One of two propellers on a hand-launched airplane, this one pulls on the starboard side and turns clockwise seen from the front. Its motor gives 0.095 N m at 10,700 rpm and reaches 12,000 rpm on a full battery; a 5 mm stud stands 14.5 mm out of an 11 mm shoulder, and a nut 9.5 mm across needs the last 6 mm of it. The axis lies 117 mm above the belly on which the airplane lands and 133 mm from the fuselage's side, the airplane cruises at about 15 m/s, and 3,000 are needed a year.

The belly limits the diameter. At 190 mm the tips pass 22 mm above the ground line and 38 mm from the fuselage. Three blades make up for the area that a larger two-blade propeller would have. A pitch of 127 mm advances 23 m/s at 10,700 rpm, which leaves thrust in hand at 15 m/s.

Glass-filled nylon is moulded in one shot, gated in the bore. At 12,000 rpm a blade of about 3 g, centred 45 mm out, pulls 0.003 x 0.045 x 1,257² = 213 N on 25 mm² at its root, or 9 MPa.

Blades are 3.1 mm thick near the hub and 1.1 mm at the tip, with 0.7 mm edges that fill. Towards the hub the angle flattens to 23° at 10 mm radius, so the blade root stays within the hub's length.

The hub is 14 mm across and 8 mm long, which leaves the nut 6.5 mm of stud. The bore is 5.1 mm.

CAD program (CadQuery, mm):

```python
"""Starboard propeller."""

import math
import cadquery as cq

PROP_PITCH = 127
HUB_D = 14
HUB_LENGTH = 8
SHAFT_D = 5
BLADE = [(4.2, 9.5, 3.4, 0), (10, 11.5, 3.1, 0), (18, 15, 2.8, 0.3), (30, 18.5, 2.4, 0.6), (45, 19.5, 2.1, 0.6), (60, 18.5, 1.8, 0.2), (75, 15.5, 1.5, -0.5),
         (87, 12, 1.3, -1.3), (93, 9, 1.2, -1.9), (95, 6.5, 1.1, -2.6)]  # radius, chord, thickness, sweep
BLADE_EDGE = 0.7
Z = cq.Vector(0, 0, 1)


def blade_chord(radius, chord, sweep):
    """Middle and half chord of a blade's section; the pitch flattens towards the hub."""
    angle = min(math.atan(PROP_PITCH / (2 * math.pi * radius)), math.radians(8 + 1.5 * radius))
    return cq.Vector(radius, sweep * math.cos(angle), sweep * math.sin(angle)), cq.Vector(0, math.cos(angle), math.sin(angle)) * (chord / 2)


def blade():
    sections = []
    for radius, chord, thick, sweep in BLADE:
        middle, half = blade_chord(radius, chord, sweep)
        belly = 0.5 if radius < 15 else 0.2
        sides = [cq.Edge.makeSpline([middle + half * u + Z * (way * (BLADE_EDGE / 2 + (thick - BLADE_EDGE) * share * h))
                                     for u, h in ((1, 0), (0.8, 0.55), (0.35, 1), (-0.3, 0.75), (-1, 0))], parameters=[0, 0.16, 0.4, 0.69, 1])
                 for way, share in ((1, 1 - belly), (-1, belly))]
        ends = [cq.Edge.makeLine(sides[0].startPoint(), sides[1].startPoint()),
                cq.Edge.makeLine(sides[0].endPoint(), sides[1].endPoint())]
        sections.append(cq.Wire.assembleEdges([*sides, *ends]))
    return cq.Workplane(obj=cq.Solid.makeLoft(sections))


def make_port_propeller():
    """7.5 x 5 inch, three blades; it turns anticlockwise seen from the front. z = 0 is the hub's middle."""
    propeller = cq.Workplane("XY").circle(HUB_D / 2).extrude(HUB_LENGTH / 2, both=True, taper=1)
    one_blade = blade()
    for angle in (0, 120, 240):
        propeller = propeller.union(one_blade.rotate((0, 0, 0), (0, 0, 1), angle))
    shaft = cq.Workplane("XY").circle(SHAFT_D / 2 + 0.05).extrude(HUB_LENGTH / 2, both=True)
    return propeller.cut(shaft)


piece = make_port_propeller()

result = piece.mirror("XZ")
```
